- Closes one end of a square tube and joins it to a flat bearing eye, so that tube and eye make a rigid link.
- Datum: the eye's pivot axis, with distances along the tube.
- Tube: 40 mm square outside, wall 2 mm, raw inside; its end face lies at 50 mm.
- Eye: 8 mm thick, 28 mm wide, end face at 47.5 mm, mid-plane 0.6 mm above the tube's axis. In that face are two M4 threads, 11 mm deep and 6.5 mm to either side, and between them a 4 mm dowel hole.
- An encoder bracket sits on top of the tube. It needs two M4 threads at 62 mm, 10 mm to either side, and two 4 mm dowels at 55 and 73 mm, 11.5 mm to opposite sides: seen from the pivot along the tube, the nearer one is on the right. All of them pass through the tube's wall.
- Load: 120 N push or pull along the tube.
- Two a year, for a dry room.

The bracket's farther dowel stands 23 mm inside the tube, so a thin cap won't do. I mill a 4 mm cap with a 28 mm spigot from solid 6061 aluminium. The spigot is 35.7 mm square, 0.3 mm under the raw bore, and its 4 mm corner radii keep clear of the tube's corners. It is bonded in over some 3,700 mm², so 120 N is only 0.03 MPa.

The eye sits in a groove 8.1 mm wide and 1.5 mm deep, and a dowel sets it sideways. Its two M4 screws come from inside the tube through the whole length of the spigot.

One more M4 screw from each side secures the bond. These two threads lie 9 mm below the axis, because at mid-height they would run into the long screw holes. The threads and dowel holes are made in one jig, so the bracket stands true to the pivot.

The part in CadQuery (millimetres):

```python
"""Link end. A cap with a groove for an eye, and a spigot that points along +z into the tube.
z = 0 is the cap's outer face, 46 mm from the eye's pivot axis; x = y = 0 is the tube's axis, and +x points down."""

import cadquery as cq

LEAD_IN = 0.3
PITCH = {3: 0.5, 4: 0.7, 5: 0.8, 6: 1.0, 8: 1.25}
CLEAR = {3: 3.4, 4: 4.5, 6: 6.6, 8: 9}
PRESS = 0.02
TUBE_PLAY = 0.3  # of a spigot in the raw bore of a tube
CORNER = 2
FLANGE_T = 1.1
SEAT_L = 8
BALL_W = 9
EYE_RISE = FLANGE_T + (SEAT_L - BALL_W) / 2
DOWEL_D = 4
EYE_REACH = 46
EYE_GROOVE = 1.5
EYE_SCREW = 6.5
LINK_W, LINK_WALL, LINK_CAP, LINK_SPIGOT = 40, 2, 4, 28
FOOT_SCREW = 62
FOOT_SPACING = 20
LINK_FOOT_DOWELS = [(-55, 11.5), (-73, -11.5)]
DOWEL_DEPTH = 7
SPIGOT_R = 4
UP = (True, True, False)


def tap_drill(d):
    return d - PITCH[d]


def pilot_depth(d, thread):
    return thread + 3 * PITCH[d]


def revolved(outline):
    """A turned body from its (radius, z) outline."""
    return cq.Workplane("XZ").polyline(outline).close().revolve(360, (0, 0, 0), (0, 1, 0))


def tapped(d, thread):
    """The room of a blind tapped hole that goes down from z = 0."""
    core, deep = tap_drill(d) / 2, pilot_depth(d, thread)
    return revolved([(0, 0), (0, -deep - 0.6 * core), (core, -deep), (core, -thread), (d / 2, -thread), (d / 2, 0)])


def dowel_hole(d):
    """The room of a blind reamed hole that goes down from z = 0."""
    r = d / 2
    return revolved([(0, 0), (0, -DOWEL_DEPTH - 0.6 * r), (r, -DOWEL_DEPTH), (r, -LEAD_IN), (r + LEAD_IN, 0)])


def facing(origin, way):
    """A place whose z points out of a face."""
    return cq.Plane(origin=origin, normal=way).location


def rounded_block(width, height, radius):
    return cq.Workplane("XY").box(width, width, height, centered=UP).edges("|Z").fillet(radius)


FOOT_HOLES = [(-FOOT_SCREW, s * FOOT_SPACING / 2) for s in (-1, 1)]
LINK_SCREW = FOOT_SCREW - EYE_REACH - LINK_CAP
LINK_SIDE_DROP = 9  # each end is bonded into the tube and held by a screw of its own from either side
LINK_SPIGOT_W, LINK_THREAD = LINK_W - 2 * LINK_WALL - TUBE_PLAY, 9


def link_holes(width, z):
    """Mouth and outward way of the screw holes at one end: two on top for the encoder's bracket, and one in each side."""
    return [((-width / 2, y, z), (-1, 0, 0)) for _, y in FOOT_HOLES] + [((LINK_SIDE_DROP, s * width / 2, z), (0, s, 0)) for s in (1, -1)]


def link_dowels(width, pivot, inward=1):
    """The same for the bracket's dowels, which pass through the tube's wall into the end; the pivot stands at z = pivot."""
    return [((-width / 2, -inward * y, pivot - inward * x), (-1, 0, 0)) for x, y in LINK_FOOT_DOWELS]


LINK_END_HOLES = link_holes(LINK_SPIGOT_W, LINK_CAP + LINK_SCREW)
LINK_END_DOWELS = [*link_dowels(LINK_SPIGOT_W, -EYE_REACH), ((-EYE_RISE, 0, EYE_GROOVE), (0, 0, -1))]
EYE_SCREWS = [(-EYE_RISE, s * EYE_SCREW) for s in (-1, 1)]
EYE_GROOVE_W = SEAT_L + 0.1

spigot = rounded_block(LINK_SPIGOT_W, LINK_SPIGOT, SPIGOT_R).faces(">Z").edges().chamfer(LEAD_IN)
groove = cq.Workplane("XY").box(EYE_GROOVE_W, LINK_W, EYE_GROOVE, centered=UP)
eye_screws = cq.Workplane("XY").pushPoints(EYE_SCREWS).circle(CLEAR[4] / 2).extrude(LINK_CAP + LINK_SPIGOT)

end = (
    rounded_block(LINK_W, LINK_CAP, CORNER)
    .union(spigot.translate((0, 0, LINK_CAP)))
    .cut(groove.translate((-EYE_RISE, 0, 0)))
    .cut(eye_screws)
)
for hole in LINK_END_HOLES:
    end = end.cut(tapped(4, LINK_THREAD).val().moved(facing(*hole)))
for hole in LINK_END_DOWELS:
    end = end.cut(dowel_hole(DOWEL_D - PRESS).val().moved(facing(*hole)))

result = end
```
